We need a part that lets a fitter close a guide roller against the side of a rail and then lock it there, to take up about half a millimetre of error either way. The roller's 12 mm stud comes up through an 18 mm reamed hole in a 15 mm steel plate until its 21 mm collar bears on the plate's lower face, rises 26 mm from that face and takes a thin M12x1.5 nut, 6 mm high, on its upper end. The roller can see 7 kN sideways if the machine jams, the fitter works through an opening in the truck's end, and 240 a year are wanted.

Turning an off-centre hole moves the roller without slots that could slip. A throw of 1 mm gives up to 1 mm either way, twice what is asked, and still leaves 2 mm of wall at the thin side. Under 7 kN the stud presses on the bore with 7,000/(12 × 14.5) = 40 MPa on average, easy for C45.

The bush is turned on hexagon bar, so the 25 mm flats for the spanner come with the stock. The head is 4 mm high: 15 mm of plate, the head and the 6 mm nut add up to 25 mm of the stud's 26. The body is 14.5 mm long, half a millimetre less than the plate, so the nut clamps the head onto the plate and locks the setting. The bore is reamed off centre in a jig.

CAD program (CadQuery, mm):

```python
"""Eccentric bush."""

import math
import cadquery as cq

LEAD_IN = 0.5
ROLLER_STUD = 12
ROLLER_PLATE_ZS = (128, 143)
BUSH_D, BUSH_THROW, BUSH_FLATS, BUSH_HEAD = 18, 1, 25, 4


def make_eccentric_bush():
    """Turning its hexagon moves the roller against the side of the rail. z = 0 is the plate's upper face, on which the head bears."""
    r, length = BUSH_D / 2 - 0.02, ROLLER_PLATE_ZS[1] - ROLLER_PLATE_ZS[0] - 0.5
    head = cq.Workplane("XY").polygon(6, 2 * BUSH_FLATS / math.sqrt(3)).extrude(BUSH_HEAD)
    shank = cq.Workplane("XY").circle(r).extrude(-length).faces("<Z").chamfer(LEAD_IN)
    return (
        head.union(shank)
        .faces(">Z")
        .workplane(origin=(BUSH_THROW, 0, 0))
        .hole(ROLLER_STUD)
    )


result = make_eccentric_bush()
```
